An energy chain hangs inside a lift mast and sways when the machine corners. One side is already guided; I need something for the other.

Take depth from the inner face of the mast's front wall, y from the mast's middle, z from the floor. The chain lies against that wall, 23 deep, with its free edge at y -20. Its straight leg reaches from z 1330, where its end bracket begins, down to 489 with the carriage at the bottom. Leave about 2 mm of play. The chain rolls away from the wall at its lower loop and comes back as the carriage moves, so nothing may catch it there. A trolley runs at y -48 and beyond.

Side forces are a few newtons, but the thing can't be reached once the mast is finished. One per machine; the mast is welded and painted complete.

With only a few newtons to hold, a flat strip on edge is enough. It is laser-cut from 4 mm S235 and stitch-welded to the wall; at that thickness the welds don't burn through the edge, and there is no screw to come loose where nobody can reach.

The strip's face is at y -22, so the chain has its 2 mm. Its far side at y -26 leaves 22 to the trolley. All the stitches go on that far side: a 3 mm fillet on the chain's side would fill the 2 mm and stand 1 mm into the chain's path.

It stands 16 off the wall. That holds about three fifths of the chain's depth, not counting the bevelled edge, and still lets the links roll in and out over the edge.

It runs from z 470 to 1320: past the lowest straight point of the leg, and 10 short of the end bracket. The two free corners are cut off by 10 mm, so the strip's ends have no sharp points. That doesn't lead a link in, though: the links come in over the long free edge, and if that were square, one that is more than 2 mm off to the side could land on it and catch. So that edge and the two cut corners have a bevel of 2 mm at 45 deg on the chain's side. It leads in links that are up to 4 mm off, and the flat face still holds 14 of the chain's 23. The bevel is machined after the laser cutting. The strip would fit either way up, so the welder sees to it that the bevel faces the chain.

CAD program (FreeCAD, mm):

```python
"""Carrier guide. x points into the mast, y is the height above the floor."""

import FreeCAD as App
import Part
from FreeCAD import Vector

CARRIER_GUIDE = (16, 4)
GUIDE_BEVEL = 2  # leads in links that are off to the side
DUCT_Z = (470, 1320)

(high, thick), (low, top) = CARRIER_GUIDE, DUCT_Z
points = [
    Vector(0, low, 0),
    Vector(high - 10, low, 0),
    Vector(high, low + 10, 0),
    Vector(high, top - 10, 0),
    Vector(high - 10, top, 0),
    Vector(0, top, 0),
]
guide = Part.Face(Part.makePolygon(points + points[:1])).extrude(Vector(0, 0, thick))

# free edge and cut corners, on the chain's side (z = 0)
edges = [e for e in guide.Edges
         if abs(e.CenterOfMass.z) < 1e-6 and e.CenterOfMass.x > high - 10]
guide = guide.makeChamfer(GUIDE_BEVEL, edges)

result = guide
Part.show(result)
```
